- Closes the rear end of a glazing robot's outer boom tube, and carries the switch that senses the boom's slope.
- Tube: 180 mm high and 140 mm wide outside, 8 mm wall, 20 mm outer corner radius, cut square.
- Datum: the tube's centre. The switch is held by two M5 screws on the horizontal centreline, 27 mm to each side. Its foot is 4 mm thick and 66 x 50 mm.
- The boom works from 25 degrees below the level to 65 above. Raised, its rear end is the low one, and rain that enters at the front runs down to it.
- The inner sections stop short of this end, so nothing strikes it.
- 150 a year.

The switch needs a stiff, flat place that turns with the boom, and the tube's end is one. An 8 mm S355 plate, laser cut, gives the M5 screws enough thread without nuts inside a closed tube. A 10 mm screw through the 4 mm foot uses 6 mm of it.

The plate is 172 x 132 mm with 16 mm corners, so its edge runs along the middle of the tube's wall. That leaves a 4 mm step all round for a fillet weld, and no edge preparation.

A plain lid would turn the raised boom into a bucket. A half-round notch of 24 mm diameter is therefore cut in the lower edge. It opens 8 mm above the tube's inner floor and about 23 mm wide along it, so water leaves at the lowest point.

CAD program (CadQuery, mm):

```python
"""Boom end. The origin lies 145 mm below the tube's centre, level with the boom's pivot; y points up, and z rearward from the tube's cut end."""

import cadquery as cq

THIN = 8
BOOM_V, BOOM_WALL = 145, 8
OUTER = (140, 180, -70, 1280)
BOOM_DRAIN_D = 24  # a half-round notch in the end plate's lower edge lets rain out of the raised boom
SLOPE_SCREWS = [(-27, 0), (27, 0)]


def corner_r(wall):
    """Outside a cold-formed hollow tube, EN 10219."""
    return (2.5 if wall > 6 else 2) * wall


w, h = OUTER[0] - BOOM_WALL, OUTER[1] - BOOM_WALL

result = (
    cq.Workplane("XY", origin=(0, BOOM_V, 0))
    .box(w, h, THIN, centered=(True, True, False))
    .edges("|Z")
    .fillet(corner_r(BOOM_WALL) - BOOM_WALL / 2)
    .faces(">Z")
    .workplane(origin=(0, BOOM_V, 0))
    .pushPoints(SLOPE_SCREWS)
    .hole(5)
    .pushPoints([(0, -h / 2)])
    .hole(BOOM_DRAIN_D)
)
```
